A steering servo's mounting plate is held 35.65 mm above two steel frame rails at four points, and this part fills each gap. At each point an M6 screw runs down through the plate into a threaded insert, set flush in a 9 mm hole in the rail. Two of the four also act as steering stops: at full lock a steel arm strikes them about halfway up with 1.24 kN, and the stop angle depends on their outside, for which the arm allows 18.5 mm. They sit in the open under the vehicle. The yearly need is 240.

The steering angle is set by where the arm strikes, so the outside has to be round and true. I turn the piece from 6061-T6 bar to 18.5 mm and face it to 35.65 mm. All four are alike, so none can be put in the wrong place.

The bore is drilled 6.6 mm to clear the M6 screw. The foot covers the 9 mm insert and bears on the rail round it.

The blow must not open the joint at the ends. With both ends held, 1.24 kN at mid-height bends the spacer with 1,240 × 35.65 / 8 = 5.5 Nm. For this ring section the ends stay shut if the screw pulls with more than 2.1 kN, which a tightened M6 does. A slimmer spacer would need more.

The ends have 0.3 mm chamfers, and anodising protects the aluminium in the wet.

The model, in CadQuery:

```python
"""Servo spacer."""

import cadquery as cq

CLEAR = {2: 2.4, 3: 3.4, 4: 4.5, 5: 5.5, 6: 6.6, 8: 9, 10: 10.5}  # clearance holes
SILL_Z = 194
TUBE = 25.4
PAD_T = 8
LOW_Z = SILL_Z - PAD_T - TUBE / 2
LOW_TOP = LOW_Z + TUBE / 2
POST_PLATE_T = 6.35
SERVO_Z = 228
SERVO_SPACER_R = 9.25
SERVO_SPACER_L = SERVO_Z - POST_PLATE_T - LOW_TOP

result = (
    cq.Workplane("XY")
    .circle(SERVO_SPACER_R)
    .extrude(SERVO_SPACER_L)
    .edges("%CIRCLE")
    .chamfer(0.3)
    .faces(">Z")
    .workplane()
    .hole(CLEAR[6])
)
```
